- Outer link of a pick-and-place robot; a belt on its outer face keeps the wrist level.
- Datum: elbow axis, z outward, with the reducer's output face at z = 3.
- Elbow reducer: output 135 mm, twelve M8 on 100 mm, an 8 mm pin at 50 mm radius.
- Wrist axis: parallel, 450 mm away, on a bearing 45 x 75 x 23 mm. The wrist turns on the inner side, up to z = 19.
- The upper arm's face is at z = -16, with 35 mm stop blocks on it out to 112 mm radius.
- Inner face: the link's own stop block, 35 mm high, runs between the arm's. It sits 45 degrees below the line to the wrist, on two M8 and two 10 mm pins at 91 mm radius.
- Outer face: a 25 mm axle on the elbow axis; two belt rollers on M8, 137 mm toward the wrist and 44 mm to each side.
- Also on the link: a retainer for the wrist bearing, six M5 on 91 mm; belt guard and cable clips, six M5 in the edges; a hose post on M8; an earth screw M6; a 6 mm pin hole that sets the elbow's zero.
- Load: 18 kN on a stop block at 96 mm radius.
- Light; 50 a year.

The link has to pass stop blocks that end at z = 19 and a wrist that reaches the same height. A 150 mm hub, 20 mm high, lifts it clear by 1 mm. Hub and link are milled from one 6061-T6 plate, because elbow seat and wrist bore must be parallel.

The link is 35 mm thick, rounded to 85 mm radius at the elbow and 62 mm at the wrist. Pockets 25 mm deep open toward the arm and leave a closed 10 mm outer face for the belt drive. Diagonal ribs run under the two roller threads, which need 16 mm of depth. A stop blow of 18 kN x 0.096 m = 1,730 Nm gives about 20 MPa across the large pocket.

The M8 output screws are sunk 35 mm, so short ones reach. The wrist bearing sits against a lip of 68 mm bore. The lower edge has a slight belly.

The model, in build123d:

```python
"""Forearm."""

import math
from build123d import *

PITCH = {3: 0.5, 4: 0.7, 5: 0.8, 6: 1.0, 8: 1.25, 10: 1.5, 12: 1.75}
CORE = {3: 2.5, 4: 3.3, 5: 4.2, 6: 5.0, 8: 6.8, 10: 8.5, 12: 10.2}
CLEAR = {3: 3.4, 4: 4.5, 5: 5.5, 6: 6.6, 8: 9.0, 10: 11.0, 12: 13.5, 16: 18.0}
SINK = {3: 6.5, 5: 9.5, 6: 11.0, 8: 14.0, 10: 18.0}  # counterbores for ISO 4762 heads
PRESS = 0.01  # comes off the bore that grips the wrist bearing's outer ring
LEAD = 0.5  # lead-in chamfer
EDGE = 1.0  # chamfer of outside edges
BREAK = 0.5  # chamfer of the cut edges that a hand meets
TAP_RUN = 2  # pitches drilled beyond a thread


def ring(count, circle, start=0.0, centre=(0, 0)):
    """Points evenly spaced on a circle of that diameter."""
    return [polar(circle / 2, start + 360 * k / count, centre) for k in range(count)]


def polar(radius, angle, centre=(0, 0)):
    return (centre[0] + radius * math.cos(math.radians(angle)), centre[1] + radius * math.sin(math.radians(angle)))


LINK = 450  # elbow to wrist
ZERO_D = 6
EARTH_THREAD = 13
RED_OUT_D = 135
RED_OUT_SEAT = 3
OUTPUT_HOLES = ring(12, 100, 15)
OUTPUT_DOWEL, OUTPUT_DOWEL_D, DOWEL_HOLE = (50, 0), 8, 10  # pressed into the link and free in the carrier, which spares the main bearings
TURRET_T = 20
STOP_R = 91
STOP_DOWEL_D = 10
STOP_DOWEL_HOLE = 12
STOP_PITCH = 18
STOP_THREAD = 15
FORE_STOP = 225
ELBOW_ZERO = polar(STOP_R, 176)  # a pin through here meets a hole in the upper arm when the two links stand at 90 degrees
COVER_THREAD = 11
HUB_D, HUB_L, FORE_T = 150, 20, 35
FORE_R, TIP_R = 85, 62
FORE_H = HUB_L + FORE_T
TAPER = math.degrees(math.asin((FORE_R - TIP_R) / LINK))
BELLY_Y, BELLY_X, BELLY_END, BELLY_R = -96, (-85, -205), 255, 40
POCKET_DEPTH, POCKET_R = 25, 8.5
POCKETS = [[(-46, 72), (-152, 67), (-92, 8)], [(-69, -78), (-107, -23), (-168, -85)],
           [(-102, 0), (-168, 66), (-378, 56), (-255, -62), (-205, -85), (-187, -85)], [(-272, -61), (-390, 52), (-390, -55)]]
OUTPUT_GRIP = TURRET_T - RED_OUT_SEAT
POST_AT = (-195, -48)
EARTH_AT = (-124, -31)
CLIP_ANGLE, CLIP_Z = -60, HUB_L + 27
GUARD_SCREWS, GUARD_SCREW_Z, GUARD_THREAD = {1: (110, 415), -1: (285, 415)}, HUB_L + 20, 10
BELL_BEARING = (25, 47, 12)  # 6005
AXLE_PILOT = 10
AXLE_THREAD = 18
ROLLER_THREAD = 16
ROLLER_SCREWS = [(-137, way * 44) for way in (1, -1)]  # M8, in the ribs
PITCH_BEARING, PITCH_LIP_D = (45, 75, 23), 68  # 3009
RETAINER_HOLES = ring(6, 91, 30)
UP = (Align.CENTER, Align.CENTER, Align.MIN)
DOWN = (Align.CENTER, Align.CENTER, Align.MAX)


def top(z):
    """A face that looks up."""
    return Pos(0, 0, z)


def under(z):
    """A face that looks down."""
    return Pos(0, 0, z) * Rot(180, 0, 0)


def spots(points, z, flip=False):
    return [Pos(x, y) * (under(z) if flip else top(z)) for x, y in points]


def side(angle, distance, z=0.0):
    """A face that looks outward at that angle; its y runs along the piece's z."""
    return Location(Plane((*polar(distance, angle), z), (*polar(1, angle + 90), 0), (*polar(1, angle), 0)))


def hole(places, d, depth, lead=0.0):
    with Locations(*places):
        Cylinder(d / 2, depth, align=DOWN, mode=Mode.SUBTRACT)
        if lead:
            Cone(d / 2 - lead, d / 2 + lead, 2 * lead, align=DOWN, mode=Mode.SUBTRACT)


def tapped(places, m, depth):
    hole(places, m, depth)
    hole(places, CORE[m], depth + TAP_RUN * PITCH[m])


def tangent(point, radius, way):
    """Where a line from the point touches a circle about the origin."""
    return polar(radius, math.degrees(math.atan2(point[1], point[0]) + way * math.acos(radius / math.hypot(*point))))


def near(shape, point):
    return shape.vertices().sort_by_distance((*point, 0))[0]


def rim(part, z):
    """The outer edges of the largest face at that height."""
    return part.faces().filter_by(Plane.XY).filter_by_position(Axis.Z, z - 0.01, z + 0.01).sort_by(SortBy.AREA)[-1].outer_wire().edges()


def output_seat(face, thickness):
    """The recess, screw holes and dowel hole that take a reducer's output; the face looks down."""
    hole([under(face)], RED_OUT_D, RED_OUT_SEAT, LEAD)
    hole(spots(OUTPUT_HOLES, face, True), CLEAR[8], thickness)
    hole(spots([OUTPUT_DOWEL], face, True), OUTPUT_DOWEL_D, RED_OUT_SEAT + DOWEL_HOLE)


def stop_holes(angle, steps=(-0.5, 0.5), centre=(0, 0)):
    return [polar(STOP_R, angle + k * STOP_PITCH, centre) for k in steps]


def stop_dowels(angle):
    return stop_holes(angle, (-1, 1))


TIP = (-LINK, 0)
FLANK = LINK * math.cos(math.radians(TAPER))  # length of the forearm's straight edges
TIP_RETAINER_HOLES = [(x - LINK, y) for x, y in RETAINER_HOLES]


def flank(way, along, z, out=0.0):
    """A place on the forearm's upper (1) or lower (-1) edge, so far from the elbow's round."""
    return side(way * (90 + TAPER), FORE_R + out, z) * Pos(way * along, 0, 0)


GUARD_SCREW_FACES = [flank(way, along, GUARD_SCREW_Z) for way in (1, -1) for along in GUARD_SCREWS[way]]
CLIP_FACES = [side(CLIP_ANGLE, FORE_R, CLIP_Z), side(-90, -BELLY_Y, CLIP_Z) * Pos(sum(BELLY_X) / 2, 0)]


def flank_point(way, along, out=0.0):
    return tuple(flank(way, along, 0, out).position)[:2]


def forearm_outline():
    belly = [(x, BELLY_Y) for x in BELLY_X] + [flank_point(-1, BELLY_END)]
    with BuildSketch() as s:
        with BuildLine():
            lower = Polyline(tangent(belly[0], FORE_R, 1), *belly, flank_point(-1, FLANK))
            upper = Line(flank_point(1, FLANK), flank_point(1, 0))
            ThreePointArc(lower @ 1, (-LINK - TIP_R, 0), upper @ 0)
            ThreePointArc(upper @ 1, (FORE_R, 0), lower @ 0)
        make_face()
        fillet([near(s, corner) for corner in belly], BELLY_R)
    return s.sketch


def pocket_outline(corners):
    with BuildSketch() as s:
        Polygon(*corners, align=None)
        fillet(s.vertices(), POCKET_R)
    return s.sketch


with BuildPart() as p:
    extrude(Pos(0, 0, HUB_L) * forearm_outline(), FORE_T, dir=(0, 0, 1))
    chamfer(rim(p, HUB_L) + rim(p, FORE_H), EDGE)
    Cylinder(HUB_D / 2, HUB_L, align=UP)
    chamfer(rim(p, 0), BREAK)
    for corners in POCKETS:
        extrude(Pos(0, 0, HUB_L) * pocket_outline(corners), POCKET_DEPTH, dir=(0, 0, 1), mode=Mode.SUBTRACT)
        chamfer(p.edges(Select.LAST).group_by(Axis.Z)[0], BREAK)
    output_seat(0, FORE_H)
    hole(spots(OUTPUT_HOLES, FORE_H), SINK[8], FORE_H - RED_OUT_SEAT - OUTPUT_GRIP, BREAK)
    hole([top(FORE_H)], BELL_BEARING[0], AXLE_PILOT, LEAD)
    tapped([top(FORE_H - AXLE_PILOT)], 8, AXLE_THREAD)
    hole(spots([TIP], FORE_H), PITCH_BEARING[1] - PRESS, PITCH_BEARING[2], LEAD)
    hole(spots([TIP], FORE_H), PITCH_LIP_D, FORE_T)
    tapped(spots(TIP_RETAINER_HOLES, FORE_H), 5, COVER_THREAD)
    hole(spots([POST_AT], FORE_H), 8, FORE_T)
    tapped(spots(ROLLER_SCREWS, FORE_H), 8, ROLLER_THREAD)
    tapped(spots(stop_holes(FORE_STOP), HUB_L, True), 8, STOP_THREAD)
    hole(spots(stop_dowels(FORE_STOP), HUB_L, True), STOP_DOWEL_D, STOP_DOWEL_HOLE + 1)
    hole(spots([ELBOW_ZERO], FORE_H), ZERO_D, FORE_T)
    tapped(spots([EARTH_AT], HUB_L, True), 6, EARTH_THREAD)
    tapped(GUARD_SCREW_FACES + CLIP_FACES, 5, GUARD_THREAD)

result = p.part
```
